Design the hub that joins a robot's drive axle to two plastic track pulleys.
- Datum: a 35 mm shoulder on the axle; distances run outward from it.
- Axle: hexagon 24.97 mm across flats from 0 to 24 mm, then round 24.95 mm; a groove for a 25 mm circlip starts at 61 mm.
- Main pulley: boss from 8 to 46 mm, bore 36 mm, boss diameter 66 mm.
- Second pulley: boss from 46 to 59 mm, same bore.
- Six metal sleeves with 5.3 mm bores run through both bosses on a 52 mm circle.
- Torque: 13 N m steady, 30 N m peak, both ways. Radial load up to 650 N.
- Mud and water.
- Both pulleys must come off from outside.
- Yearly need: 60.

One hub centres both pulleys, so they stay in line and turn together. A 35.95 mm barrel fits their bores, and an 8 mm flange of 66 mm diameter backs the main pulley's boss. Six M5 threads go right through the flange on the 52 mm circle. Long screws from outside clamp both pulleys through the sleeves, which carry 30 / 0.026 / 6 = 192 N each at peak.

The hub is 61 mm long, so it is held between the axle's shoulder and the circlip.

A 25 mm hexagon is broached through the whole length. The axle's hexagon fills the first 24 mm, and its round part is guided by the flats beyond. With pressure rising from the middle of each flat to its corner, it peaks at 30,000 / (6 × 4.8 × 3.6 × 24) = 12 MPa. Aluminium 6061-T6 takes that easily and saves mass over steel.

The round form is turned, then broached and tapped.

The model, in CadQuery:

```python
"""Drive hub. z points outward from the flange's outer face, which lies 8 mm outward from the axle's shoulder."""

from math import cos, radians
import cadquery as cq

LEAD_IN = 0.5

AXLE_HEX = 25
HUB_SCREWS = (52, 6)  # bolt circle diameter, count
HUB_END = 53
DRIVE_HUB = (-8, [(66, 0), (35.95, HUB_END)], [(25, HUB_END)])

start, ((flange_d, flange_end), (sleeve_d, _)), ((bore_d, _),) = DRIVE_HUB
flange_r, sleeve_r, bore_r = flange_d / 2, sleeve_d / 2, bore_d / 2

# Flange and sleeve, with a lead-in on each edge that stands out
hub = (
    cq.Workplane("XZ")
    .polyline([
        (0, start),
        (flange_r - LEAD_IN, start),
        (flange_r, start + LEAD_IN),
        (flange_r, flange_end - LEAD_IN),
        (flange_r - LEAD_IN, flange_end),
        (sleeve_r, flange_end),
        (sleeve_r, HUB_END - LEAD_IN),
        (sleeve_r - LEAD_IN, HUB_END),
        (0, HUB_END),
    ])
    .close()
    .revolve(360, (0, 0, 0), (0, 1, 0))
)

# Hexagon for the axle
hexagon = (
    cq.Workplane("XY", origin=(0, 0, start))
    .polygon(6, AXLE_HEX / cos(radians(30)))
    .extrude(HUB_END - start)
)
hub = hub.cut(hexagon)

# Conical lead-ins at both ends of the hexagon, running out inside its flats
lead_ins = (
    cq.Workplane("XZ")
    .polyline([
        (0, start),
        (bore_r + LEAD_IN, start),
        (bore_r - LEAD_IN, start + 2 * LEAD_IN),
        (bore_r - LEAD_IN, HUB_END - 2 * LEAD_IN),
        (bore_r + LEAD_IN, HUB_END),
        (0, HUB_END),
    ])
    .close()
    .revolve(360, (0, 0, 0), (0, 1, 0))
)
hub = hub.cut(lead_ins)

# Screw holes through the flange
screw_circle, screw_count = HUB_SCREWS
screws = (
    cq.Workplane("XY")
    .polarArray(screw_circle / 2, 0, 360, screw_count)
    .circle(5 / 2)
    .extrude(-8)
)
hub = hub.cut(screws)

result = hub
```
